We need a side panel for the load bay of a pupils' robot truck. It ties a front and a rear post together and offers spare holes for whatever pupils add.

Datum: the panel's lowest front hole. The posts are 8 wide, with their centre lines at 0 and 112 along. M3 screws hold each post at heights 0 and 16; at height 8 a 3 mm peg sticks 1.5 out of the post's face. On one side of the truck a small sensor bracket hangs inside the panel from M3 screws at 24 and 56 along, height 32.

All holes follow our 8 mm grid for M3. A wheel turns 9 mm outside the posts' outer face, and the screw heads, 2.4 high, must clear it too. The load is only the sensor's few grams, but the panel is screwed on and off all year. Make 40,000 a year; the outer face is on show.

The posts are 14 pitches apart, so the plate has 15 columns. Five rows reach the sensor's screws at height 32. That makes 120 × 40 with a hole at every grid point, and one panel fits either side.

It is 4 thick. With a 2.4 screw head on top, 2.6 remain to the wheel.

A solid 4 mm ABS plate would cool slowly and sink, so the back is cored: a 1.5 skin, a 1.6 rim, a 5.6 boss round each hole and 1.1 ribs along each row. The bosses keep the full 4 mm where screws clamp and where the pegs enter. The show face stays flat, with its edge rounded by 0.5.

All holes and coring draw straight, with 1 degree of draft, so a plain two-plate mould with core pins makes it without slides.

The model, in build123d:

```python
"""Side plate, lying on its cored back. The origin is the middle of that back; the datum, the lowest front hole, is a corner hole, 56 from it in x and 16 in y."""

import math
from build123d import *

PITCH = 8  # hole grid of every frame piece
HOLE = 3.3  # clearance for M3
DRAFT = 1
PLATE_T = 4
PLATE_R = 3
PLATE_BACK = (1.5, 1.6, 5.6)  # skin, rim and the boss round each hole in a plate's cored back
PLATE_RIB = 1.1  # from boss to boss
SIDE_GRID = (15, 5)
UP = (Align.CENTER, Align.CENTER, Align.MIN)


def slope(degrees):
    return math.tan(math.radians(degrees))


def perforated(columns, rows, back=PLATE_BACK, lengthwise=False, crosswise=False):
    """A plate of the kit: show face up, cored from below between the bosses of its holes and the ribs that join them."""
    skin, rim, boss = back
    with BuildPart() as plate:
        with BuildSketch():
            RectangleRounded(columns * PITCH, rows * PITCH, PLATE_R)
        extrude(amount=PLATE_T, taper=DRAFT)
        fillet(plate.faces().sort_by(Axis.Z)[-1].edges(), 0.5)
        with BuildSketch():
            RectangleRounded(columns * PITCH - 2 * rim, rows * PITCH - 2 * rim, 1.7)
            if lengthwise:
                with GridLocations(0, PITCH, 1, rows):
                    Rectangle(columns * PITCH, PLATE_RIB, mode=Mode.SUBTRACT)
            if crosswise:
                with GridLocations(PITCH, 0, columns, 1):
                    Rectangle(PLATE_RIB, rows * PITCH, mode=Mode.SUBTRACT)
        extrude(amount=PLATE_T - skin, taper=DRAFT, mode=Mode.SUBTRACT)
        with GridLocations(PITCH, PITCH, columns, rows):
            Cone(boss / 2, boss / 2 + (PLATE_T - skin) * slope(DRAFT), PLATE_T - skin, align=UP)
            Cone(HOLE / 2 + PLATE_T * slope(DRAFT), HOLE / 2, PLATE_T, align=UP, mode=Mode.SUBTRACT)
    return plate.part


result = perforated(*SIDE_GRID, lengthwise=True)
```
